We need the lower half of a snake-robot module's barrel, split along the body; 80 a year. Datum: the joint axis where it crosses the body's axis, x forward, y across, z up along the joint. The upper half meets it at z = 0 and is screwed down at x = −58.5, y ±24.

It carries a servo lowered from above: case 20 wide, x = −30.3 to 10.1, floor at z = −17.7 with a 3 mm cover, the servo back, below. The ears' undersides lie at z = 9, their holes at x = −34.85 and 14.65, y ±5. The servo's lead leaves the front end through a grommet 6 wide and 3.5 long. A keeper slides in from the front to hold the cells; its tongue, 20.2 wide, lies under the front ears from z = −4 to −10.4 and carries their nuts. Two cells, 18.6 × 69, have axes at y ±23 and rears at x = −54.2. Each has a mated plug, 25 × 7 × 11, to be reached from the front. A board, 50 × 23 × 1.6, stands across the body with its front at x = −42.5.

The next piece, a yoke or the tail, bolts on at x = −63, with 5.4 mm pegs at y ±15, z = −24. A 3 mm lead leaves forward at y = 7.5, z = −22.9, between the servo back and the lower cheek of the piece ahead, whose inner face lies at z = −25. In two modules of sixteen it runs at y = 0, z = −27.5 instead, and leaves through the skin at the front to loop over that cheek. The servo stalls at 7.5 N m.

Pockets face several ways and no mould is justified, so this is a resin print, stood on its rear face so that the cell channels drain.

The cells reach 32.3 mm from the centre, so the outside radius is 35 mm. The skin is 1.6 mm, ribbed by a shelf and guides at each cell and by the walls of the servo's bay.

Two ledges rise through the split to z = 9 and carry the ears. At stall the ear screws see a couple of 7.5 / 0.0495 = 150 N. The ledges also pilot the upper half, with 0.15 mm of play a side. Nuts slide into side slots, and those of the front ears lie in the keeper under their ledge, so no thread is cut in resin.

Each cell plug lies in a 12 × 8 mm port. The front wall is thickened to 4 mm round the ports, because the servo's flank bears there when the body is twisted. A slot in each bay wall lets the plug in from the side, still wired to its board. The board stands in a 1.9 mm groove, and a fork with a 2.6 mm bore grips the 3 mm lead.

CAD program (CadQuery, mm):

```python
"""Barrel idler half."""

import math
import cadquery as cq

BODY_R = 35
PLAY = 0.25  # round a part that lies in a printed pocket, and round spigots that must go in together
SNUG = 0.15  # on a printed pilot or pocket that locates, each side
LEAD_IN = 0.4
EDGE = 0.7  # chamfer on the shells' rims
M3_CLEAR = 3.4
NUT_AF, NUT_H, LOCK_NUT_H, NUT_PLAY = 5.5, 2.4, 4, 0.3
NUT_DEPTH = 5.8  # from the face of a boss to its nut
SERVO_L, SERVO_W = 40.4, 20
SERVO_AXIS = 10.1  # from the near end of the case
SERVO_DOWN = 26.7
EAR_PITCH = (49.5, 10)
EAR_Z = 9
GROMMET = (3.5, 6, 4)  # round the lead, on the near end
SERVO_X = SERVO_AXIS - SERVO_L / 2
SERVO_FLOOR = EAR_Z - SERVO_DOWN
EAR_HOLES = [(SERVO_X + i * EAR_PITCH[0] / 2, j * EAR_PITCH[1] / 2) for i in (1, -1) for j in (1, -1)]
CELL_D = 18.6
CELL_Y, CELL_REAR = 23, -54.2
BUS_D = 3
PACK_PLUG_Z = -15.5
BUS_RUN = 27.5
BUS_Y = 7.5
CLIP_BORE = 2.6
FRONT, REAR = -12, -63
SKIN = 1.6  # the barrel's wall, which shelves, bay and posts rib
END_WALL = 2
SHELF_Z, SHELF_T, GUIDE_W = 9.6, 1, 2.4  # each cell slides between two guides and two shelves, which take the servo's torque to the skin
SHELF_HOLE, SHELF_HOLE_PITCH = 12, 19
BAY_IN = SERVO_W / 2 + PLAY
BAY_OUT = BAY_IN + 3  # over the rails, and over the ribs that hold the board
BAY_WALL = 1.6  # between these
BAY_REAR, BAY_TOP, BOARD_RIB = -47, 25, 7
BAY_WINDOW, BAY_WINDOW_AT = (23, 18, 3), (-28.5, 20.5)  # in each wall of the bay, for air round the servo
VENT_X, VENT_L, VENT_W, VENT_PITCH = -43, 22, 3, 8.5
NOTCH_Y, NOTCH_W, NOTCH_L = 4.5, 9, 10
NOTCH_RIB = 3  # behind the idler half's notch the skin is so thick, and over this length
PATCH_X, PATCH_L, PATCH_W, PATCH_ANGLE = -58.5, 6, 9, 15  # two sunk patches behind the vents
PINHOLE_X, PINHOLE_D = -59.5, 2.5  # between the patches
FLUTE_X, FLUTE_L, FLUTE_W, FLUTE_ANGLES = -45, 24, 1.5, (74, 84, -74, -84)  # over each cell
DIAGONALS = (45, -45)  # from the joint's axis
SLIT_X, SLIT_L, SLIT_W = -26, 15, 2.4
PANEL_L, PANEL_W, PANEL_DEPTH = 25, 13, 0.6
SQUARE_X, SQUARE = -45, 8
PACK_PORT = (12, 8, 0.8)
PORT_FRAME, PORT_FRAME_Z, PORT_DEPTH = (16, 16), -13, 4  # the front wall is thickened inward round each of these
PACK_PORTS = [(side * (BAY_OUT + PACK_PORT[0] / 2), PACK_PLUG_Z) for side in (1, -1)]
POST_AT, POST_W, POST_R = (-58.5, 24), 9, 3  # the two screws that close the barrel
CELL_STOP = 1.2  # ties each post to the skin and the bay
POST_BORE = 6.6
POST_RING = 8
NUT_SEAT, NUT_LIP = 4.5, 10.5  # a nylon-insert nut, which the yoke shuts in
YOKE_SCREW_AT, BOSS_D, BOSS_L, SCREW_DEPTH = (15, 24), 9, 9.5, 10.5  # each boss fills the corner between wall and post
SPIGOT_D, SPIGOT_L = 5.4, 1.5
NOSE_LOW = 11
LEDGE_FRONT, LEDGE_REAR, LEDGE_LOW, EAR_NUT_Z = 17.6, -39, 4, 5.4  # under the servo's ears
LEAD_GAP = GROMMET[1] + 0.6  # the front ledge is forked, so that the servo's lead passes down it
GRIP_X, GRIP_L, GRIP_WALL = -29.5, 4, 2  # the forks that hold the bus lead
CHEEK_IN = 25
BACK_T = 3
BUS_Z = (SERVO_FLOOR - BACK_T - CHEEK_IN) / 2  # the bus lead crosses the joint between servo back and cheek
BOARD_T = 1.6
JOINT_BOARD, JOINT_BOARD_X = (50, 23), -42.5
FORE = (1, 0, 0)
AFT = (-1, 0, 0)
IDLER_SIDE = (0, 0, -1)
CELLS = [(CELL_Y, 0), (-CELL_Y, 0)]
CHANNEL_R = CELL_D / 2 + PLAY
YOKE_SCREWS = [(i * YOKE_SCREW_AT[0], YOKE_SCREW_AT[1]) for i in (1, -1)]
POSTS = [(POST_AT[0], side * POST_AT[1]) for side in (1, -1)]
FRONT_EARS, REAR_EARS = EAR_HOLES[:2], EAR_HOLES[2:]
CASE_FRONT, CASE_REAR = SERVO_AXIS + PLAY, SERVO_AXIS - SERVO_L - PLAY  # the ends of the servo's pocket
BARREL_NUTS = [cq.Plane((x, y, -NUT_SEAT), AFT, IDLER_SIDE) for x, y in POSTS]
REAR_EAR_NUTS = [cq.Plane((x, y, EAR_NUT_Z), FORE, IDLER_SIDE) for x, y in REAR_EARS]
ARM_HALF_NUTS = [cq.Plane((REAR + NUT_DEPTH, y, z), (0, 0, -1), FORE) for y, z in YOKE_SCREWS]


def across(x):
    """The plane across the body at x; its own axes are y and z."""
    return cq.Workplane("YZ", origin=(x, 0, 0))


def looking_back(x):
    """The same plane, facing the tail."""
    return cq.Workplane(cq.Plane((x, 0, 0), (0, 1, 0), (-1, 0, 0)))


def turned(tool, angle):
    """The tool, turned about the body from z toward -y."""
    return tool.rotate((0, 0, 0), (1, 0, 0), angle)


def core(radius):
    """A cylinder as long as the barrel."""
    return across(REAR).circle(radius).extrude(FRONT - REAR)


def block(x0, x1, width, z0, z1):
    """A box between these ends and heights, centred across the body."""
    return cq.Workplane(origin=(x0, 0, z0)).box(x1 - x0, width, z1 - z0, centered=(False, True, False))


def rounded(length, width, radius):
    """A rectangle with round corners."""
    return cq.Sketch().rect(length, width).vertices().fillet(radius)


def spigot():
    """A dowel to go round a screw, with its lead-in; the screw's hole is cut once it is in place."""
    return cq.Workplane().circle(SPIGOT_D / 2).extrude(SPIGOT_L).faces(">Z").edges().chamfer(LEAD_IN)


def nut_slot(plane, reach, height=NUT_H):
    """The room of an M3 nut that slides in along the plane's x."""
    flat = NUT_AF / 2 + SNUG
    side = 2 * flat / math.sqrt(3)
    return (
        cq.Workplane(plane)
        .polyline([(reach, -flat), (reach, flat), (-side / 2, flat), (-side, 0), (-side / 2, -flat)])
        .close()
        .extrude(height + NUT_PLAY)
    )


def barrel_half():
    """What the two halves of a barrel share, above the split."""
    # The room inside, less the bosses for the yoke's screws
    bosses = (
        across(REAR)
        .rarray(*[2 * at - BOSS_D + BODY_R for at in YOKE_SCREW_AT], 2, 2)
        .placeSketch(rounded(BODY_R, BODY_R, BOSS_D / 2))
        .extrude(BOSS_L)
    )
    room = across(REAR).circle(BODY_R - SKIN).extrude(FRONT - REAR - SKIN).cut(bosses)
    half = (
        core(BODY_R)
        .edges("%CIRCLE")
        .chamfer(EDGE)
        .cut(room)
        .cut(block(2 * REAR, 0, 3 * BODY_R, -2 * BODY_R, 0))
    )

    # The posts behind the cells, and the web that each cell stops on
    shelf_top = SHELF_Z + SHELF_T
    posts = (
        cq.Workplane()
        .pushPoints([((REAR + CELL_REAR) / 2, side * POST_AT[1]) for side in (1, -1)])
        .placeSketch(rounded(CELL_REAR - REAR, POST_W, POST_R))
        .extrude(BODY_R)
    )
    web = block(CELL_REAR - CELL_STOP, CELL_REAR, 2 * BODY_R, 0, shelf_top).union(
        block(CELL_REAR - CELL_STOP, BAY_REAR, 2 * (BAY_IN + BAY_WALL), 0, shelf_top)
    )
    # The cells' shelves and guides, and the walls of the servo's bay
    shelf_holes = (
        cq.Workplane(origin=((CELL_REAR + FRONT - SKIN) / 2, 0, SHELF_Z))
        .rarray(SHELF_HOLE_PITCH, BAY_IN + BODY_R - SKIN, 2, 2)
        .circle(SHELF_HOLE / 2)
        .extrude(SHELF_T)
    )
    shelves = block(CELL_REAR, FRONT, 2 * BODY_R, SHELF_Z, shelf_top).cut(shelf_holes)
    guides = block(CELL_REAR, FRONT, 2 * BODY_R, 0, GUIDE_W / 2)
    walls = block(BAY_REAR, FRONT, 2 * (BAY_IN + BAY_WALL), 0, BODY_R).union(
        block(BAY_REAR, BAY_REAR + BOARD_RIB, 2 * BAY_OUT, 0, BODY_R)
    )
    ribs = (
        walls.union(shelves)
        .union(guides)
        .union(web)
        .union(posts)
        .cut(block(2 * REAR, 0, 2 * BAY_IN, 0, BODY_R))
        .intersect(core(BODY_R - 1))
    )
    half = (
        half.union(ribs)
        .copyWorkplane(across(FRONT))
        .pushPoints(CELLS)
        .cskHole(2 * CHANNEL_R, 2 * (CHANNEL_R + LEAD_IN), 90, FRONT - CELL_REAR)
    )
    window = (
        cq.Workplane("XZ")
        .pushPoints([BAY_WINDOW_AT])
        .placeSketch(rounded(*BAY_WINDOW))
        .extrude(BAY_OUT, both=True)
    )
    half = half.cut(window).cut(block(FRONT - SKIN, FRONT, 2 * BAY_IN, 0, BAY_TOP))

    # Vents and the notch for the bus lead
    vents = (
        cq.Workplane(origin=(0, 0, BAY_TOP - 1))
        .pushPoints([(VENT_X, i * VENT_PITCH) for i in (-1, 0, 1)])
        .slot2D(VENT_L, VENT_W)
        .pushPoints([(PINHOLE_X, 0)])
        .circle(PINHOLE_D / 2)
        .extrude(BODY_R)
    )
    notch = (
        cq.Workplane(origin=(0, 0, BAY_TOP - 1))
        .pushPoints([(FRONT, NOTCH_Y)])
        .placeSketch(rounded(2 * NOTCH_L, NOTCH_W, 1))
        .extrude(BODY_R)
    )
    half = half.cut(vents).cut(notch)

    # On each diagonal a sunk panel with a slit, and a sunk square behind it; two sunk patches behind the vents, and flutes over the cells
    sunk = core(BODY_R - PANEL_DEPTH)
    slit = cq.Workplane(origin=(SLIT_X, 0, BODY_R - SKIN - 1)).slot2D(SLIT_L, SLIT_W).extrude(2 * SKIN)
    for angle in DIAGONALS:
        half = half.cut(turned(slit, angle))
        for x, size, width, turn in (
            (FRONT - END_WALL - PANEL_L, PANEL_L, PANEL_W, angle),
            (SQUARE_X - SQUARE / 2, SQUARE, SQUARE, angle),
            (PATCH_X - PATCH_L / 2, PATCH_L, PATCH_W, math.copysign(PATCH_ANGLE, angle)),
        ):
            half = half.cut(turned(block(x, x + size, width, 0, BODY_R + 1), turn).cut(sunk))
    flute = cq.Workplane(origin=(FLUTE_X, 0, BODY_R - PANEL_DEPTH)).slot2D(FLUTE_L, FLUTE_W).extrude(SKIN)
    for angle in FLUTE_ANGLES:
        half = half.cut(turned(flute, angle))

    # The joint board stands in a groove across the bay
    half = half.cut(
        block(JOINT_BOARD_X - BOARD_T - SNUG, JOINT_BOARD_X + SNUG, JOINT_BOARD[1] + 2 * SNUG, 0, JOINT_BOARD[0] / 2 + SNUG)
    )

    # The seats of the yoke's spigots, and the screws' holes under them
    seats = [(y, -z) for y, z in YOKE_SCREWS]
    half = (
        half.copyWorkplane(looking_back(REAR))
        .pushPoints(seats)
        .cskHole(SPIGOT_D + 2 * PLAY, SPIGOT_D + 2 * (PLAY + 0.3), 90, SPIGOT_L + 0.3)
        .pushPoints(seats)
        .hole(M3_CLEAR, SCREW_DEPTH)
    )
    for plane in ARM_HALF_NUTS:
        half = half.cut(nut_slot(plane, BOSS_D / 2 + 0.5))

    # The holes of the barrel's own screws, each in a sunk ring
    holes = cq.Workplane().pushPoints(POSTS).circle(M3_CLEAR / 2).extrude(BODY_R)
    rings = cq.Workplane().pushPoints(POSTS).circle(POST_RING / 2).extrude(BODY_R).cut(sunk)
    return half.cut(holes).cut(rings)


def rails(height):
    """The bay's walls run on beside the servo; they rise from the split."""
    return block(FRONT, LEDGE_FRONT, 2 * BAY_OUT, 0, height).cut(block(FRONT, LEDGE_FRONT, 2 * BAY_IN, 0, height))


half = turned(barrel_half().union(rails(NOSE_LOW)), 180)

# Ledges under the servo's ears rise through the split and pilot the other half
for x0, x1 in ((LEDGE_REAR, CASE_REAR), (CASE_FRONT, LEDGE_FRONT)):
    half = half.union(block(x0, x1, 2 * BAY_IN, -LEDGE_LOW, 0))
    half = half.union(block(x0, x1, 2 * (BAY_IN - SNUG), 0, EAR_Z))
half = half.faces(">Z").edges().chamfer(LEAD_IN)
half = (
    half.copyWorkplane(cq.Workplane(origin=(0, 0, EAR_Z)))
    .pushPoints(REAR_EARS)
    .cskHole(M3_CLEAR, M3_CLEAR + 2 * LEAD_IN, 90, EAR_Z + LEDGE_LOW)
)
for plane in REAR_EAR_NUTS:
    half = half.cut(nut_slot(plane, CASE_REAR - REAR_EARS[0][0]))
front_ears = (
    cq.Workplane(origin=(FRONT_EARS[0][0], 0, -LEDGE_LOW))
    .slot2D(EAR_PITCH[1] + M3_CLEAR, M3_CLEAR, 90)
    .extrude(EAR_Z + LEDGE_LOW)
)
half = half.cut(block(CASE_FRONT, LEDGE_FRONT, LEAD_GAP, -LEDGE_LOW, EAR_Z)).cut(front_ears)

for x, y in POSTS:
    half = half.union(spigot().translate((x, y, 0)))
half = half.cut(cq.Workplane().pushPoints(POSTS).circle(M3_CLEAR / 2).extrude(NUT_SEAT, both=True))
for plane in BARREL_NUTS:
    half = half.cut(nut_slot(plane, POST_AT[0] - REAR, LOCK_NUT_H))
half = half.cut(cq.Workplane(origin=(0, 0, -NUT_LIP)).pushPoints(POSTS).circle(POST_BORE / 2).extrude(-BODY_R))

# A frame behind each port and a rib behind the notch bear the servo's flank when the body is twisted
channels = across(FRONT - PORT_DEPTH).pushPoints(CELLS).circle(CHANNEL_R).extrude(PORT_DEPTH - SKIN)
frames = (
    across(FRONT - PORT_DEPTH)
    .pushPoints([(y, PORT_FRAME_Z) for y, z in PACK_PORTS])
    .rect(*PORT_FRAME)
    .extrude(PORT_DEPTH - SKIN)
    .cut(channels)
    .intersect(core(BODY_R - 1))
)
notch_rib = (
    block(FRONT - NOTCH_L - NOTCH_RIB, FRONT - NOTCH_L, 2 * (BAY_IN + BAY_WALL), -BODY_R, 0)
    .intersect(core(BODY_R - 1))
    .cut(core(BODY_R - NOTCH_RIB))
)
half = half.union(frames).union(notch_rib)

# The ports of the cells' plugs. A slot through each wall of the bay lets plug and pigtail in from the side, soldered to their board
port_low, port_high = PACK_PLUG_Z - PACK_PORT[1] / 2, PACK_PLUG_Z + PACK_PORT[1] / 2
half = half.cut(across(FRONT).pushPoints(PACK_PORTS).placeSketch(rounded(*PACK_PORT)).extrude(-PORT_DEPTH))
half = half.edges(
    cq.selectors.BoxSelector(
        (FRONT - SNUG, -BODY_R, port_low - SNUG), (FRONT + SNUG, BODY_R, port_high + SNUG), boundingbox=True
    )
).chamfer(LEAD_IN)
half = half.cut(block(BAY_REAR, BAY_WINDOW_AT[0], 2 * BAY_OUT, port_low, port_high))

# Forks grip the bus lead: one in the bay's mouth, which the servo back shuts, and one behind the notch for a lead that loops over the cheek
bore_r = CLIP_BORE / 2
grip_r = bore_r + GRIP_WALL
for x, y, z, top in (
    (FRONT - GRIP_L / 2, BUS_Y, BUS_Z, SERVO_FLOOR - BACK_T - PLAY),
    (GRIP_X, 0, -BUS_RUN, BUS_D - BUS_RUN),
):
    grip = (
        cq.Workplane("YZ", origin=(x, y, 0))
        .moveTo(-grip_r, -BODY_R)
        .lineTo(-grip_r, top - LEAD_IN)
        .lineTo(-grip_r + LEAD_IN, top)
        .lineTo(-bore_r - LEAD_IN, top)
        .lineTo(-bore_r, top - LEAD_IN)
        .lineTo(-bore_r, z)
        .threePointArc((0, z - bore_r), (bore_r, z))
        .lineTo(bore_r, top - LEAD_IN)
        .lineTo(bore_r + LEAD_IN, top)
        .lineTo(grip_r - LEAD_IN, top)
        .lineTo(grip_r, top - LEAD_IN)
        .lineTo(grip_r, -BODY_R)
        .close()
        .extrude(GRIP_L / 2, both=True)
        .intersect(core(BODY_R - 1))
    )
    half = half.union(grip)
half = half.cut(
    cq.Solid.makeCone(
        CLIP_BORE / 2 - SNUG,
        BUS_D / 2 + PLAY,
        2 * LEAD_IN,
        cq.Vector(FRONT - 2 * LEAD_IN, BUS_Y, BUS_Z),
        cq.Vector(*FORE),
    )
)

result = half
```
